A small actuator needs a screw that moves its rod at 18 mm/s when driven at 1,540 rpm, and holds 200 N with no torque on it. Datum: the front face of the first bearing.

- Ahead: a bronze nut, threaded over 6.4 mm, whose front travels from 7.45 to 27.45. The rod round the screw has a 3.5 bore, blocked from 32.55. The nut's rear stops 0.5 short of the datum on a rubber damper, comes up to it if the damper is squeezed flat, with the rod's bore then blocked from 32.05, and has a recess 3.8 across and 0.55 deep.
- Behind: a deep groove bearing to 1.8, a 0.2 shim, thrust bearings from 2.0 to 5.0 and 5.8 to 8.8, all of 2.5 bore, and an M2.5 lock nut to 10.05.
- Drive: a loose square hole of 1.5, from 10.35 to 11.35, giving up to 107 mN m at the motor's current limit.
- Push and pull 200 N, with peaks of 280 N, where the drive is cut off. A pull must not load the deep groove bearing.

Speed fixes the lead: 18 x 60 / 1,540 = 0.7 mm. With a trapezoidal thread 3.2 across, which clears the rod's bore, the lead angle on the 2.85 pitch diameter is 4.5°. Greased steel on bronze has a friction angle of about 6°, so the load shouldn't turn the screw. At 43% efficiency 200 N takes 52 mN m.

A collar 3.6 across and 0.5 long pushes on the first bearing and fits the nut's recess. The journal is ground to 2.485, so it slides in the bearings, and a pull goes straight to the lock nut and the rear thrust bearing. An undercut at the collar lets the wheel run out.

The tail ends in a 1.46 square that floats in its hole and sees about 80 MPa in torsion at 200 N, and 165 MPa at the drive's full 107 mN m, which case-hardening steel bears. Under a pull the weakest section is the root of the lock nut's thread, about 1.95 across, with 67 MPa at 200 N and 94 MPa at 280 N. The screw is turned, then case-hardened and polished where the nut rubs.

CAD program (build123d, mm):

```python
"""Lead screw. Under a pull the journal slides in the radial bearing, so the rear thrust bearing takes the whole load.

Z runs to the rear from the screw's front end; the datum, the first bearing's front face, lies at z = 29.15.
Names in _X are places along the actuator, from the tip of the retracted rod.
"""

import math
from build123d import *

STROKE = 20
LEAD_IN = 0.2
FIT = 0.04
EDGE = 0.1
ROD_WEB = 0.7
ROD_SOCKET_L = 3.2
CAP_X = 11
RETAINER_OUT = 0.9
RETAINER_LIP = 0.4
GLAND_L = 1
BUSH_L = 3.5
BUSH_X = CAP_X - RETAINER_OUT + RETAINER_LIP + GLAND_L
DAMPER_T = 0.5
ROD_HEAD_X = BUSH_X + BUSH_L + STROKE + DAMPER_T
NUT_X = ROD_HEAD_X + ROD_WEB
SLIDER_L = 3
NUT_FLANGE_L = 0.75
NUT_L = ROD_SOCKET_L + SLIDER_L + NUT_FLANGE_L
JOURNAL_D = 2.5
RADIAL_L = 1.8
THRUST_L = 3
SHIM_D = 3.6
SHIM_T = 0.2
WEB_T = 0.8
LOCK_L = 1.25
LOCK_GAP = 0.3
SLEEVE_X = NUT_X + NUT_L + DAMPER_T
RADIAL_X = SLEEVE_X
THRUST_X = RADIAL_X + RADIAL_L + SHIM_T
WEB_X = THRUST_X + THRUST_L
LOCK_X = WEB_X + WEB_T + THRUST_L
SCREW_D = 3.2
SCREW_ROOT = 2.3
LEAD = 0.7
FLANK = 30
PITCH_D = SCREW_D - LEAD / 2
SCREW_X, SCREW_NOSE_L, RELIEF_D, RELIEF_L, COLLAR_L = 14.5, 1.5, 2.2, 1.05, 0.5
DRIVE_D, DRIVE_SQUARE, DRIVE_L = 1.9, 1.5, 0.9
JOURNAL_PLAY, UNDERCUT_D, UNDERCUT_L = 0.015, 2.3, 0.5  # the journal is ground to slide in its bearings, and the wheel runs out in the undercut
OUTPUT_X = LOCK_X + LOCK_L + LOCK_GAP


def half_section(*points):
    """The half section of a turned piece, as (diameter, z)."""
    with BuildSketch(Plane.XZ) as s:
        Polygon(*[(d / 2, z) for d, z in points], align=None)
    return s.sketch


def groove_width(width, depth):
    """The width of a thread's groove so much of diameter deeper than the pitch diameter."""
    return width - depth * math.tan(math.radians(FLANK / 2))


def thread_turn(floor_d, top_d, width):
    """One right-hand turn of a trapezoidal groove, with its middle at z = 0 on +X."""
    floor, top = groove_width(width, abs(floor_d - PITCH_D)) / 2, groove_width(width, -abs(top_d - PITCH_D)) / 2
    with BuildPart() as p:
        with BuildLine() as path:
            Helix(LEAD, LEAD, PITCH_D / 2)
        sweep(half_section((floor_d, -floor), (top_d, -top), (top_d, top), (floor_d, floor)), path.line, is_frenet=True)
    return p.part


SCREW_L = OUTPUT_X + DRIVE_L - SCREW_X
COLLAR_END = RADIAL_X - SCREW_X
SCREW_THREAD_END = COLLAR_END - COLLAR_L - RELIEF_L
CENTRE_D = 1  # centre hole for the tailstock
CENTRE_L = CENTRE_D * math.cos(math.radians(30))

journal = JOURNAL_D - JOURNAL_PLAY
collar, undercut, drive, bevel = COLLAR_END - COLLAR_L, COLLAR_END + UNDERCUT_L, SCREW_L - DRIVE_L, (journal - DRIVE_D) / 2
turn = thread_turn(SCREW_ROOT, SCREW_D + EDGE, LEAD / 2)
with BuildPart() as p:
    revolve(half_section((0, CENTRE_L), (CENTRE_D, 0), (RELIEF_D - 2 * LEAD_IN, 0), (RELIEF_D, LEAD_IN),
                         (RELIEF_D, SCREW_NOSE_L - (SCREW_D - RELIEF_D) / 2), (SCREW_D, SCREW_NOSE_L),
                         (SCREW_D, SCREW_THREAD_END), (RELIEF_D, SCREW_THREAD_END), (RELIEF_D, collar), (SHIM_D, collar), (SHIM_D, COLLAR_END),
                         (UNDERCUT_D, COLLAR_END), (UNDERCUT_D, undercut), (journal, undercut), (journal, drive - bevel),
                         (DRIVE_D, drive), (DRIVE_D, SCREW_L), (0, SCREW_L)), Axis.Z)
    for k in range(math.ceil(SCREW_THREAD_END / LEAD)):
        add(Pos(Z=k * LEAD) * turn, mode=Mode.SUBTRACT)
    with BuildSketch(Plane.XY.offset(drive)):
        Circle(JOURNAL_D)
        Rectangle(DRIVE_SQUARE - FIT, DRIVE_SQUARE - FIT, mode=Mode.SUBTRACT)
    extrude(amount=DRIVE_L, mode=Mode.SUBTRACT)

result = p.part
```
